Each end of a hospital cart's floor frame needs a cross member. It ties the two side rails together and stiffens the end of the floor. Heights are measured down from the underside of the floor sheet.

- Side rails: stainless box tubes, inner faces 470 mm apart, tops at 0.
- A robot drives under the cart. Cones on its deck pass below this member with their tips at 27 mm or lower, and at least 10 mm must stay free above them.
- Someone may step on the end of the floor while loading: 750 N at mid-span.
- The cart is hosed out every day, and water gets everywhere.
- Two per cart, 80 a year.

Height is scarce here: 27 mm less the 10 mm margin leaves 17 mm. I use a flat 40 x 15 x 1.5 mm box tube, which leaves 12 mm over the cones. A tube 25 mm high would leave 2.

The step load gives 750 x 470/4 = 88 N m. At mid-span the section modulus is about 660 mm³, so the stress is 134 MPa, against a yield of some 210 for 304. Welded ends will lower it.

Stainless 304 suits the daily water and welds to the rails. The tube is sawn square to 470 mm and needs no other shaping.

Water that finds its way in must also get out, so one 6.6 mm drain is drilled in the middle of the underside. The stress above already allows for that hole.

CAD program (FreeCAD, mm):

```python
"""Cart end rail. The origin is in the middle of the tube, 7.5 mm below the underside of the floor sheet; z points up."""

import FreeCAD as App
import Part
from FreeCAD import Vector

RAIL_W = 40
RAIL_WALL = 1.5
END_RAIL_H = 15
CART_W = 630
RAIL_Y = CART_W / 2 - 40


def prism(width, height, radius, start, end):
    """A bar along y with rounded long edges."""
    bar = Part.makeBox(width, end - start, height, Vector(-width / 2, start, -height / 2))
    middle = (start + end) / 2
    long_edges = [e for e in bar.Edges if abs(e.CenterOfMass.y - middle) < 1e-3]
    return bar.makeFillet(radius, long_edges)


def box_tube(width, height, wall, start, end):
    outer = prism(width, height, 1.5 * wall, start, end)
    inner = prism(width - 2 * wall, height - 2 * wall, wall / 2, start, end)
    return outer.cut(inner)


RAIL_IN = RAIL_Y - RAIL_W


def make_cart_end_rail():
    rail = box_tube(RAIL_W, END_RAIL_H, RAIL_WALL, -RAIL_IN, RAIL_IN)
    drain = Part.makeCylinder(6.6 / 2, END_RAIL_H / 2, Vector(0, 0, -END_RAIL_H / 2))
    return rail.cut(drain)


result = make_cart_end_rail()
Part.show(result)
```
